- Job: watertight tub, open downward, for a robotic mower's drives and electronics. Outdoors, hosed. 100,000 a year.
- Datum: ground under the drive axle's middle; x forward, z up; mm.
- Lid at z 60: 4 mm sponge cord, pressed by a 2.8 × 2.25 tongue; screws (116, ±48), (58, ±98), (−52, ±98), (−135, ±91), (−200, ±79), (−236, ±42).
- Gear-motor housings, 4 N m each: axis x 0, z 98; spigot 46.6; gasket face y ±84.2; screw faces y ±104, at ±24 by ±20.
- Battery 32 × 100 × 70, centre x 41.5, base z 88; retainer screw x 69, z 142.
- Main board z 157, screws (−127, ±24), (−206, ±40); upright 1.6 nose board, x 84–112.
- Tail bracket z 78, screws (−168, ±96), (−236, ±70); 15 mm rubber posts (100, ±80), z 124.
- Panel z 168, screws (−120, ±57), (8, ±54).
- Grommets: 20 hole, rear wall, z 132; 20 × 6 slot (−88, 14), z 175.
- On the roof, z 168: a 19 mm spring at (−204, 0); the stop button lands at (−201, 0) with 200 N.

Everything must stay dry under a hose, so the roof and walls are one moulding and the longest joint faces the ground. ASA stands weather, and at this volume a mould with side slides for the motor seats, and a third slide for the grommet hole in the rear wall, pays. Walls are 3 mm with 1° of draft.

The rim's channel is 4.4 wide and 5 deep. The lid's tongue leaves the cord 2.75 mm, a squeeze of 31 %. The lid's screws go into ears outside the channel, so they can't leak. The motor housings screw into blind bosses that stand 19.8 mm out from the wall, so those holes never reach the inside either. But the screws also pass through the housing's floor from the wet side, and behind that floor the housing is open to the tub round its spigot. So each of these screws needs an O-ring under its head.

The flat-cable slot sits on a chimney 7 mm high, above standing rain. A low collar centres the stop spring and is split so that it drains. The button lands about 19 mm from the rear wall's outside, which helps the roof bear the 200 N; that is to be tested. A fence locates the battery, and forks hold the nose board without screws.

The part in CadQuery (millimetres):

```python
"""Upper chassis. The tub, open downward. It holds the wheel motors, battery and boards; its channelled rim takes the seal."""

import math
import cadquery as cq

AXLE_Z = 98  # also the wheel's radius over its studs
WALL = 3
DRAFT = 1
MOUNTS = ((100, 80, 124), (-244, 40, 171))  # x, y and foot of the rubber posts that carry the shell
MOUNT_D = 15
MOUNT_THREAD = (4, 0.7, 4)
MOUNT_CUP = 2
TOWER_TOP = 2.6
CARRIER_WELLS = ((-168, 96), (-236, 70))
CARRIER_SEAT_Z = 78
TUB = ((122, 20), (66, 84), (-98, 84), (-222, 62))  # half outline of the wall at the rim
TUB_CORNER, RIM_Z, ROOF_Z = 16, 60, 168
NOSE_SLOPE = ((62, ROOF_Z), (122, 136))
CHANNEL_WIDTH = 4.4
CHANNEL_DEPTH = 5
CHANNEL_LIP = 2
EARS = ((116, 48), (58, 98), (-52, 98), (-135, 91), (-200, 79), (-236, 42))
EAR_D, EAR_HEIGHT, EAR_PLATE = 18, 17, 3
GROMMET_Z = 132
GROMMET_HOLE = 20
GROMMET_PANEL = 1.5
CHIMNEY, ROOF_SPRUE_X = 7, -50  # the keypad's tail enters this high above the roof; the sprue is cut off level with it
TAIL_X = -88
TAIL_Y = 14
TAIL_SLOT = (6, 20)
PAD_Y = 84.2  # the motor housing's seat on the side wall
HOUSING_SPIGOT = 46.6
HOUSING_SCREWS = (24, 20)
GEARBOX_Y = 104
PANEL_EARS = ((-120, 57), (8, 54))
STOP_STALK_X = -204
STOP_SPRING = (19, 1.3)
BATTERY, BATTERY_X, BATTERY_Z = (32, 100, 70), 41.5, 88  # five 18650 cells side by side, with the protection board and its socket on them
RETAINER_SCREW_X = 69
RETAINER_SEAT_Z = 142
BOARD_X = -154
BOARD_Z = 157
BOARD_THICK = 1.6
BOARD_HOLES = ((27, 24), (27, -24), (-52, 40), (-52, -40))
NOSE_BOARD_X = (84, 112)
SCREW_42, SCREW_35 = (3.3, 4.6, 9), (2.8, 3.9, 7.5)
UP = (0, 0, 1)
DOWN = (0, 0, -1)


def lean(height, draft=DRAFT):
    return abs(height) * math.tan(math.radians(draft))


def paired(places):
    """Each place on the left side, and its twin on the right."""
    return [(x, side * y, *rest) for x, y, *rest in places for side in (1, -1)]


def group(parts):
    """Several bodies on one stack, to be joined or cut together."""
    return cq.Workplane().newObject([part.val() for part in parts])


def post(at, d, length, way=UP, draft=DRAFT):
    """A round boss or core pin, d across at its start, that narrows by its draft."""
    if draft:
        solid = cq.Solid.makeCone(d / 2, d / 2 - lean(length, draft), length, cq.Vector(at), cq.Vector(way))
    else:
        solid = cq.Solid.makeCylinder(d / 2, length, cq.Vector(at), cq.Vector(way))
    return cq.Workplane(obj=solid)


def pad(x, y, length, width, z0, z1, radius=0, draft=DRAFT):
    """A rib or block, length x width at z0, that narrows toward z1."""
    outline = cq.Sketch().rect(length, width)
    if radius:
        outline = outline.vertices().fillet(radius)
    return cq.Workplane(origin=(x, y, z0)).placeSketch(outline).extrude(z1 - z0, taper=draft)


def turned(profile, x=0, y=0, span=360):
    """A ring or round body from its profile (radius, z)."""
    return cq.Workplane("XZ", origin=(x, y, 0)).polyline(profile).close().revolve(span, (0, 0, 0), (0, 1, 0))


def post_cup(x, y, z):
    """A low rim with a lead-in, which centres the end of a rubber post."""
    r = MOUNT_D / 2
    return turned([(r + 0.1, z - 1), (r + 2.2, z - 1), (r + 2.1, z + MOUNT_CUP), (r + 1.1, z + MOUNT_CUP), (r + 0.15, z + 0.8)], x, y)


def tub_core(z=0):
    """The polygon through the centres of the wall's rounded corners."""
    corners = list(TUB) + [(x, -y) for x, y in TUB[::-1]]
    return cq.Workplane(origin=(0, 0, z)).polyline(corners).close().offset2D(-TUB_CORNER)


def tub_block(offset, z0, z1):
    """The chassis wall's outline at the rim, grown by offset and raised from z0 to z1, narrowing by its draft."""
    return tub_core(z0).offset2D(TUB_CORNER + offset).extrude(z1 - z0, taper=DRAFT)


def roof_height(x, depth=0):
    (x0, z0), (x1, z1) = NOSE_SLOPE
    fall = (z0 - z1) / (x1 - x0)
    return z0 - (x - x0) * fall - depth * math.hypot(1, fall)


def tub_form(depth):
    """The tub as a full solid, depth under its outside."""
    (x0, z0), (x1, z1) = NOSE_SLOPE
    fall = (z0 - z1) / (x1 - x0)
    bend = x0 - depth * (math.hypot(1, fall) - 1) / fall
    corners = [(-240, 0), (130, 0), (130, roof_height(130, depth)), (bend, ROOF_Z - depth), (-240, ROOF_Z - depth)]
    side = cq.Workplane("XZ").polyline(corners).close().extrude(100, both=True)
    side = side.edges("|Y").edges(">Z").edges(">X").fillet(24 - depth)
    form = tub_block(-depth, RIM_Z - depth / 3, ROOF_Z + 5).intersect(side)
    eaves = form.edges().filter(
        lambda edge: min(v.Z for v in edge.Vertices()) > 120
        and (edge.Center() - cq.Vector(x0, 0, ROOF_Z)).Length > 30
    )
    return eaves.fillet(6 - depth)


def ear(x, y, d, z0, z1):
    """A lug or gusset from the chassis wall out to x, y; a wide one has a round end."""
    place = cq.Vector(x, y, 0)
    nearest = []
    for edge in tub_core().edges().vals():
        start = edge.startPoint()
        run = edge.endPoint() - start
        part = min(max((place - start).dot(run) / run.dot(run), 0), 1)
        nearest.append(start + run * part)
    core = min(nearest, key=lambda point: (place - point).Length)
    way = (place - core).normalized()
    root = core + way * TUB_CORNER
    length = (place - root).Length + d / 2 + 1
    middle = root + way * (length / 2 - 1)
    outline = cq.Sketch().rect(length, d)
    if d > 5:
        outline = outline.vertices(">X").fillet(d / 2 - 0.5)
    plane = cq.Plane(origin=(middle.x, middle.y, z0), xDir=(way.x, way.y, 0), normal=UP)
    return cq.Workplane(plane).placeSketch(outline).extrude(z1 - z0, taper=0.6)


def housing_bosses(side):
    """Where the motor housing's four bosses stand on one side wall."""
    return [(a * HOUSING_SCREWS[0], side * PAD_Y, AXLE_Z + b * HOUSING_SCREWS[1]) for a in (1, -1) for b in (1, -1)]


def wall_hole(side, length=8):
    """The motor housing's spigot hole in one side wall."""
    return post((0, side * 78, AXLE_Z), HOUSING_SPIGOT + 0.4, length, (0, side, 0), 0)


def lead_hole(length=1):
    """The tail lead's hole in the rear wall."""
    x = TUB[-1][0] + lean(GROMMET_Z - RIM_Z)
    return post((x + WALL + 1, 0, GROMMET_Z), GROMMET_HOLE, WALL + 1 + length, (-1, 0, 0), 0)


def oblong(grow, z0, z1, draft=0):
    """The slot for the keypad's tail, grown all round."""
    return pad(TAIL_X, TAIL_Y, *[size + 2 * grow for size in TAIL_SLOT], z0, z1, TAIL_SLOT[0] / 2 + grow - 0.3, draft)


def board_screws():
    return [(BOARD_X + x, -y) for x, y in BOARD_HOLES]


HOUSING_FLOOR = GEARBOX_Y - PAD_Y  # the gearbox's seat in its housing


def sector(profile, turn, span):
    return turned(profile, span=span).rotate((0, 0, 0), (0, 0, 1), turn - span / 2)


pilot, _, boss = SCREW_42
flange, ceiling, coil = RIM_Z + CHANNEL_DEPTH + 2.6, ROOF_Z - WALL, STOP_SPRING[0] / 2
towers, seats, chimney = paired(MOUNTS[:1]), [(at, side) for side in (1, -1) for at in housing_bosses(side)], ROOF_Z + CHIMNEY
ears, wells = paired(EARS), paired(CARRIER_WELLS)
thick, length, height = BATTERY
pads = (
    cq.Workplane("XZ")
    .polyline([(-37, RIM_Z + 6), (-35.5, AXLE_Z + 31), (35.5, AXLE_Z + 31), (37, RIM_Z + 6)])
    .close()
    .extrude(PAD_Y, both=True)
)
groove = tub_block(CHANNEL_WIDTH, RIM_Z, RIM_Z + CHANNEL_DEPTH).cut(tub_block(0.1, RIM_Z + CHANNEL_DEPTH, RIM_Z))
fence = pad(BATTERY_X, 0, thick + 5.2, length + 5.2, ceiling + 1, 142, 5, 0.6).cut(
    pad(BATTERY_X, 0, thick + 1, length + 1, 141, ceiling + 2, 3, 0.6)
)
mid_wall = tub_form(WALL / 2)
forks = []
for x, way in zip(NOSE_BOARD_X, (1, -1)):
    low = roof_height(x, WALL) - 9
    fork = pad(x + way, 0, 7, 6, low + 20, low, draft=0.6)
    slot = pad(x + way * 4.8, 0, 10, BOARD_THICK + 0.5, low - 1, low + 21, draft=0.55)
    forks.append(fork.cut(slot).intersect(mid_wall))

tub = tub_form(0)
# Outside: the rim's flange, the motor seats with their blind bosses, ears with their gussets and bosses, and two towers for the rubber posts
tub = tub.union(group([tub_block(CHANNEL_WIDTH + CHANNEL_LIP, RIM_Z, flange), pads]))
tub = tub.union(group(
    [ear(x, y, EAR_D, RIM_Z, RIM_Z + EAR_PLATE) for x, y in ears + wells]
    + [ear(x, y, 30, RIM_Z, RIM_Z + EAR_PLATE) for x, y, _ in towers]
))
tub = tub.union(group(
    [ear(x, y, 2.2, RIM_Z + 1, RIM_Z + EAR_HEIGHT - 2) for x, y in ears + wells]
    + [ear(x, y, 2.4, RIM_Z + 1, z - 6) for x, y, z in towers]
))
tub = tub.union(group(
    [post((x, y, RIM_Z), boss + 0.4, EAR_HEIGHT) for x, y in ears]
    + [post((x, y, RIM_Z), boss + 0.8, CARRIER_SEAT_Z - RIM_Z) for x, y in wells]
))
tub = tub.union(group(
    [post((x, y, RIM_Z), 27, z - RIM_Z) for x, y, z in towers]
    + [post(at, boss + 0.4, HOUSING_FLOOR, (0, side, 0)) for at, side in seats]
))
tub = tub.union(group([post_cup(*at) for at in towers]))
# The hollow, and the channel for the seal
tub = tub.cut(group([tub_form(WALL), groove] + [post((x, y, RIM_Z), 22, z - RIM_Z - TOWER_TOP) for x, y, z in towers]))
# Inside: the battery's fence and rests, forks for the nose board, and screw bosses; a web braces the retainer's boss
tub = tub.union(group(
    [fence, *forks] + [pad(BATTERY_X, y, thick + 2, 2, ceiling + 1, BATTERY_Z + height) for y in (-30, 30)]
))
tub = tub.union(
    post((RETAINER_SCREW_X, 0, ROOF_Z), boss + 0.6, ROOF_Z - RETAINER_SEAT_Z, DOWN)
    .union(pad(RETAINER_SCREW_X, 0, 20, 2, ROOF_Z, RETAINER_SEAT_Z, draft=0.6))
    .intersect(mid_wall)
)
tub = tub.union(group(
    [post((x, y, ceiling + 1), SCREW_35[2], ceiling + 1 - BOARD_Z, DOWN) for x, y in board_screws()]
    + [post((x, y, ceiling + 1), SCREW_35[2], 11, DOWN) for x, y in paired(PANEL_EARS)]
))
# On the roof: a collar round the stop spring, split to drain, a chimney that lifts the keypad's grommet out of the rain water, and the sprue's stub
collar = [(coil + 0.2, ROOF_Z - 1), (coil + 2, ROOF_Z - 1), (coil + 1.8, ROOF_Z + 2.5), (coil + 0.4, ROOF_Z + 2.5)]
tub = tub.union(group([sector(collar, turn, 140).translate((STOP_STALK_X, 0, 0)) for turn in (90, 270)]))
tub = tub.union(group([oblong(5, ROOF_Z, chimney, 3), post((ROOF_SPRUE_X, 0, ROOF_Z), 4, CHIMNEY)]))
# Pilot holes, grommet holes and motor holes
tub = tub.cut(group([post((x, y, RIM_Z), pilot + 0.1, 14.5, UP, 0.5) for x, y in ears]))
tub = tub.cut(group([post((x, y, CARRIER_SEAT_Z), pilot + 0.1, 14.5, DOWN, 0.5) for x, y in wells]))
tub = tub.cut(group([post((x, y, z - TOWER_TOP), MOUNT_THREAD[0] + 0.5, TOWER_TOP) for x, y, z in towers]))
tub = tub.cut(group(
    [post((x, side * GEARBOX_Y, z), pilot + 0.1, HOUSING_FLOOR, (0, -side, 0), 0.5) for (x, _, z), side in seats]
))
tub = tub.cut(group(
    [post((RETAINER_SCREW_X, 0, RETAINER_SEAT_Z), pilot + 0.1, 19.5, UP, 0.5)]
    + [post((x, y, BOARD_Z), SCREW_35[0] + 0.1, 9, UP, 0.5) for x, y in board_screws()]
))
tub = tub.cut(group([post((x, y, ROOF_Z), SCREW_35[0] + 0.1, 11, DOWN, 0.5) for x, y in paired(PANEL_EARS)]))
tub = tub.cut(group([oblong(3, ceiling, chimney - GROMMET_PANEL, 3), oblong(0, ceiling, chimney)]))
tub = tub.cut(group([wall_hole(1), wall_hole(-1), lead_hole()]))

result = tub
```
